Two identical upright plates close the sides of a quadcopter's tail bay and keep its floor and roof apart. Use y rearward from the body's centre and z up from the ground, in mm.

The floor is 1.5 thick with its top at z = 10.5. The roof is 2 thick with its underside at z = 42.5. Both have a slot for each plate, centred at y = 43, 2.3 wide, taking up to 6.5 of length. No screws reach these plates.

Behind each one stands a post whose front is at y = 54.75. Round the post's top 5 mm sits a sleeve whose front is at y = 53.75; the plate should stop it from sliding down. Live 2.8 mm battery leads cross ahead, reaching back to y = 34 at about z = 36. Loads are light: handling, and knocks on the antenna that the sleeve holds. We need 1,000 a year.

With live leads close by and hardly any load, an insulating sheet is right: phenolic laminate, 2 mm, which has 0.3 mm of play in the slots. Routing gives the whole part in one flat profile.

A 6 mm tab at each end, 1.5 mm long below and 2 mm above, finishes flush with floor and roof, and the two trap the plate without screws. A round cutter would leave a fillet at each tab's root and hold the plate off its seat, so 1.7 mm reliefs clear those corners.

The rear edge stands 0.3 mm off the post. Near the top it steps forward by 1 mm to clear the sleeve, and the shoulder left below catches the sleeve before it can slide down more than about a millimetre. The front edge leans back toward the top, to leave the leads some 3.5 mm. Three windows take out weight and leave a frame with two cross bars.

The part in FreeCAD (millimetres):

```python
"""Tail plate. x is the craft's y, y its z."""

import math

import FreeCAD as App
import Part
from FreeCAD import Vector

FOOT_H, ARM_T, PLATE_T = 5, 4, 2
BOTTOM_T = 1.5
BAY_H = 32  # between bottom and top plate
ARM_Z = FOOT_H  # underside of the arms
MOTOR_Z = ARM_Z + ARM_T  # top of the arms, underside of the bottom plate
DECK_Z = MOTOR_Z + BOTTOM_T
ROOF_Z = DECK_Z + BAY_H
TAIL_STANDOFF_AT = (9, 56.5)
STANDOFF_D = 3.5
TAB_Y = 43
TAB_L = 6
TAB_PLAY = 0.3
TAB_RELIEF_D = 1.7
MOUNT_H = 5
MOUNT_WALL = 1


def outline(corners):
    """A flat face through corners (x, y, radius), on the underside of the plate."""
    points = [Vector(x, y, -PLATE_T / 2) for x, y, radius in corners]
    arcs = []
    for i, (x, y, radius) in enumerate(corners):
        corner = points[i]
        back = (points[i - 1] - corner).normalize()
        ahead = (points[(i + 1) % len(points)] - corner).normalize()
        half = back.getAngle(ahead) / 2
        length = radius / math.tan(half)
        middle = (back + ahead).normalize() * (radius / math.sin(half) - radius)
        arcs.append((corner + back * length, corner + middle, corner + ahead * length))
    edges = []
    for i, arc in enumerate(arcs):
        edges.append(Part.Arc(*arc).toShape())
        edges.append(Part.LineSegment(arc[2], arcs[(i + 1) % len(arcs)][0]).toShape())
    return Part.Face(Part.Wire(edges))


front, rear = 35, TAIL_STANDOFF_AT[1] - STANDOFF_D / 2 - TAB_PLAY
step, sleeve = rear - MOUNT_WALL, ROOF_Z - MOUNT_H - 0.3
tab0, tab1 = TAB_Y - TAB_L / 2, TAB_Y + TAB_L / 2
up = Vector(0, 0, PLATE_T)

plate = outline([(front + 2, DECK_Z, 0.5), (rear, DECK_Z, 0.5), (rear, sleeve - 1.5, 1), (step, sleeve, 1), (step, ROOF_Z, 0.5),
                 (front + 2, ROOF_Z, 0.5), (front + 3, 32, 10), (front, 20, 10)]).extrude(up)

# reliefs beside the tabs
for y in (tab0 - TAB_RELIEF_D / 2, tab1 + TAB_RELIEF_D / 2):
    for z in (DECK_Z, ROOF_Z):
        plate = plate.cut(Part.makeCylinder(TAB_RELIEF_D / 2, PLATE_T, Vector(y, z, -PLATE_T / 2)))

# tabs into the bottom and top plate
tabs = [Part.makeBox(TAB_L, height, PLATE_T, Vector(tab0, z, -PLATE_T / 2))
        for z, height in ((MOTOR_Z, BOTTOM_T), (ROOF_Z, PLATE_T))]
plate = plate.multiFuse(tabs).removeSplitter()

# windows
for corners in (
    [(43, 34, 1.2), (51.5, 34, 2), (51.5, 39.8, 2.5), (45, 39.8, 2.5)],
    [(42, 28, 1.2), (52.3, 27.3, 1), (52.3, 31.8, 1), (42, 31.8, 1.2)],
    [(38, 16, 2), (48, 15, 3), (52, 20.5, 3), (51.5, 25.3, 1.2), (39.5, 25.8, 2)],
):
    plate = plate.cut(outline(corners).extrude(up))

result = plate
Part.show(result)
```
